Inside a pool robot a servo in a dry housing must turn a gear that stands in the water. This pin carries the turn through the shaft seal.

Heights from the pin's lower end:
- 0 to 7.8 mm: acetal coupling on the servo.
- 10.7 to 17.7 mm: twin-lip seal for an 8 mm shaft. The pin is pushed through it from above.
- 33 to 44 mm: acetal gear hub, slid on from above.
- From 45 mm: a guide bore of 8.5 mm, at least 12 mm deep.
- Coupling and hub have 8 mm bores, whose shape will be made to suit the pin.
- Torque up to 2 N m at the servo's stall, both ways, over 263°.
- Chlorinated water on the upper part, for years.
- 60,000 a year.

The seal needs a smooth, round 8 mm surface that doesn't rust, so I start from ground 316 bar. It is sawn, faced and chamfered on a lathe, and the ground surface is left as it is. Passivating follows.

Torque enters and leaves through two flats at each end, 5 mm apart. In the coupling about 7.1 mm of their length bears, and 2 N m presses on the acetal with 2,000 / (7.1 × 6.5) = 43 MPa. A single flat would double that to some 87 MPa, more than acetal yields at.

The lower flats are 8 mm long and stop short of the seal. The upper ones run from 33 mm to the top, so the gear slides straight down to its place. From 9.6 to 33 mm the pin stays fully round.

At 53 mm long, the pin's top stands 8 mm inside the guide bore, which steadies it against the gear's side force. Chamfers of 0.7 mm ease the end through the seal's lips. The tops of the lower flats follow it through, though, and square, sharp shoulders there, 1.5 mm high, could cut the lips. So each of these flats has a milled run-out at 45°, from 8 to 9.5 mm. Its edges, which the model shows plain, are rounded to 0.3 mm and polished before passivating. The rounding reaches up to 9.6 mm, which is still 1.1 mm short of the seal.

The model, in build123d:

```python
"""Servo pin. Its flats carry the coupling and the gear; z = 0 is its lower end."""

from build123d import *

SHAFT_D = 8
PIN_Z, PIN_TOP, PIN_FLAT, PIN_FLATS, PIN_CHAMFER = 129, 182, 8, 5, 0.7  # PIN_FLATS: across the two flats at each end
JET_GEAR_Z = 167
SERVO_HUB_Z = JET_GEAR_Z - 5

length = PIN_TOP - PIN_Z
with BuildPart() as pin:
    Cylinder(SHAFT_D / 2, length, align=(Align.CENTER, Align.CENTER, Align.MIN))
    chamfer(pin.edges().filter_by(GeomType.CIRCLE), PIN_CHAMFER)
    with BuildSketch(Plane.XZ):
        with GridLocations(PIN_FLATS + 2, 0, 2, 1):
            Rectangle(2, PIN_FLAT, align=(Align.CENTER, Align.MIN))
            with Locations((0, SERVO_HUB_Z - PIN_Z)):
                Rectangle(2, length, align=(Align.CENTER, Align.MIN))
        with GridLocations(PIN_FLATS + 4, 0, 2, 1):  # run-outs at 45 degrees, which lift the seal's lips; their edges are rounded to 0.3 and polished
            Polygon((-2, PIN_FLAT), (2, PIN_FLAT), (0, PIN_FLAT + 2), align=None)
    extrude(amount=SHAFT_D, both=True, mode=Mode.SUBTRACT)

result = pin.part
```
